An angle sensor must sit exactly on the knee axis of a powered leg, outboard of a brake that is in the way. Please design the bracket that reaches past the brake and holds the sensor's carrier.

Datum: the knee axis where it leaves the shank's side face; distances below it, and outward along it.

- Brake: a cylinder of 43.5 mm diameter round the axis, 41 mm long.
- Shank face: two M2.5 screws, 29.4 mm below the axis and 2.5 mm either side, with two 2 mm dowels at 6 mm either side.
- Sensor carrier: a 3 mm plate whose inner face lies 42 mm out. Its edge is 19 mm wide and spans 22.5 to 27 mm below the axis. It is held by two M2 screws that enter 6 mm, and located by two 2 mm dowels.

The load is only the sensor's few grams, but its place must survive removal and refitting. Five a year.

The bracket is an L: a flat arm along the brake and a short foot against the shank. I mill it in one piece from 7075-T6, because a bent strip would not hold the sensor on the axis.

The arm is 17 mm wide, 4 thick and 42 long. Its inner face lies 22.5 mm below the axis, which leaves 0.75 mm to the brake. Its end face carries two M2 threads 11 mm apart, and between them two dowel holes 4 mm apart. In 4 mm of thickness a thread has only 1 mm of metal each side, so the harder alloy is worth having.

The foot is 3 mm thick and reaches 32.1 mm below the axis. Screws only clamp; at both ends dowels set the position, so it returns after refitting. The holes at the carrier's end are reamed together with the carrier, and the two stay a pair.

The model, in build123d:

```python
"""Shank arm. The origin is the brief's datum; z points outward along the knee axis, and y up."""

import math
from collections import namedtuple
from build123d import *

PIN_GRIP = 0.02  # the foot's dowel holes are reamed this much over size, to slip over the shank's dowels
PITCH = {2: 0.4, 2.5: 0.45, 3: 0.5, 4: 0.7, 5: 0.8, 6: 1}
CLEAR = {2: 2.4, 2.5: 2.9, 3: 3.4, 4: 4.5, 5: 5.5, 6: 6.6}
FORK_W = 60
ARM_W, ARM_R, ARM_T, ARM_FOOT_T = 17, 22.5, 4, 3
ARM_SCREW_X, ARM_END_SCREW_X, ARM_FOOT_EDGE = 2.5, 5.5, 2.7
ARM_DOWEL, ARM_DOWEL_L, ARM_DOWEL_X, VANE_DOWEL_X = 2, 6, 6, 2  # the dowels set the sensor on the knee axis
SHANK_ARM_SCREW_R = 29.4
SHANK_ARM_END = -72
VANE_SCREW_GRIP = 6
UP = (0, 0, 1)
SIDES = (-1, 1)
Eye = namedtuple("Eye", "x y r")


def contour(*nodes):
    """A face within an anticlockwise outline of corners (x, y), rounded corners (x, y, r) and Eyes that it runs round."""
    discs = [(Vector(n[0], n[1]), n.r if isinstance(n, Eye) else 0) for n in nodes]
    runs = []
    for (a, ra), (b, rb) in zip(discs, discs[1:] + discs[:1]):
        normal = (b - a).normalized().rotate(Axis.Z, -math.degrees(math.acos((ra - rb) / (b - a).length)))
        runs.append((a + normal * ra, b + normal * rb))
    edges = []
    for before, run, (_, radius) in zip(runs[-1:] + runs, runs, discs):
        if radius:
            edges.append(Edge.make_tangent_arc(before[1], before[1] - before[0], run[0]))
        edges.append(Edge.make_line(*run))
    face = Face(Wire(edges))
    for node in nodes:
        if len(node) == 3 and not isinstance(node, Eye):
            face = face.fillet_2d(node[2], [face.vertices().sort_by_distance(node[:2])[0]])
    return face


def at(x, y, z, out=UP):
    """A place on a face, whose z points out of the work."""
    return Plane((x, y, z), z_dir=out).location


def spun(*points):
    """A solid of revolution about z, from points (radius, z)."""
    return Solid.revolve(Face(Wire.make_polygon([(r, 0, z) for r, z in points])), 360, Axis.Z)


def cut(places, tool):
    with Locations(*places):
        add(tool, mode=Mode.SUBTRACT)


def bore(places, d, depth, lead=0.0):
    """Flat-bottomed or through holes, with a lead-in."""
    mouth = [(d / 2 + lead, 0), (d / 2, -lead)] if lead else [(d / 2, 0)]
    cut(places, spun((0, 0), *mouth, (d / 2, -depth), (0, -depth)))


def tapped(places, d, grip):
    """Blind threads for screws that enter by grip: tapped two pitches further, and drilled two more."""
    core, thread = (d - PITCH[d]) / 2, grip + 2 * PITCH[d]
    drilled = thread + 2 * PITCH[d]
    cut(places, spun((0, 0), (d / 2, 0), (d / 2, -thread), (core, -thread), (core, -drilled), (0, -drilled - core * math.tan(math.radians(20)))))


VANE_SCREWS, VANE_DOWELS = [[(s * x, -ARM_R - ARM_T / 2) for s in SIDES] for x in (ARM_END_SCREW_X, VANE_DOWEL_X)]
SHANK_ARM_L = -FORK_W / 2 - SHANK_ARM_END
length = SHANK_ARM_L
screw_r = SHANK_ARM_SCREW_R

foot = screw_r + ARM_FOOT_EDGE
outline = contour((-foot, 0), (-ARM_R, 0), (-ARM_R, length), (-ARM_R - ARM_T, length), (-ARM_R - ARM_T, ARM_FOOT_T), (-foot, ARM_FOOT_T))
with BuildPart() as arm:
    extrude(Plane.YZ * outline, amount=ARM_W / 2, both=True)
    bore([at(s * ARM_SCREW_X, -screw_r, ARM_FOOT_T) for s in SIDES], CLEAR[2.5], ARM_FOOT_T)
    bore([at(s * ARM_DOWEL_X, -screw_r, ARM_FOOT_T) for s in SIDES], ARM_DOWEL + PIN_GRIP, ARM_FOOT_T)
    tapped([at(x, y, length) for x, y in VANE_SCREWS], 2, VANE_SCREW_GRIP)
    bore([at(x, y, length) for x, y in VANE_DOWELS], ARM_DOWEL, ARM_DOWEL_L / 2 + 0.2)

result = arm.part
```
